The controller of a fire water monitor sits in a metal case at the rear of the moving head, and this lid must keep damp and dust out of it to IP65. The case's rim measures 180 × 110 mm with 5 mm corner radii; centred on it, four M4 threads form a rectangle of 169 × 99 mm, and a sponge gasket 3 mm thick lies in a rebate 2 mm deep, pushing back with 0.12 N per millimetre of edge and needing at least 25% of squeeze everywhere. Fitters open it with the monitor on its riser, and 400 are needed a year.

Screwed down on the rim, the lid squeezes the gasket from 3 to 2 mm, or 33%. Between the corner screws it bows outward and gives some of that back, so stiffness sets the thickness.

I take half the lid, 55 mm wide, as a beam over the 169 mm between screws. At 3 mm thick it bows 5 × 0.12 × 169⁴ / (384 × 70,000 × 124) = 0.15 mm, and 28% of squeeze remains. At 2 mm it would bow 0.5 mm and leave 17%, too little. More screws would also cure that, but they cost time at every opening.

A flat plate does the job, so it is laser cut from 5052 aluminium sheet, tumbled to take off the burr and anodised. It follows the rim's outline, and four 4.5 mm holes let it settle on the threads.

The model, in CadQuery:

```python
"""Control lid."""

import cadquery as cq

CONTROL_L = 180
CONTROL_W = 110
CONTROL_LID_T = 3
CONTROL_SCREWS = (169, 99)
CLEARANCE = {3: 3.4, 4: 4.5, 5: 5.5, 6: 6.6, 8: 9}

thickness = CONTROL_LID_T

lid = (
    cq.Workplane("XY")
    .rect(CONTROL_L, CONTROL_W)
    .extrude(thickness)
    .edges("|Z")
    .fillet(5)
    .faces(">Z")
    .workplane(origin=(0, 0, thickness))
    .rarray(*CONTROL_SCREWS, 2, 2)
    .hole(CLEARANCE[4])
)

result = lid
```
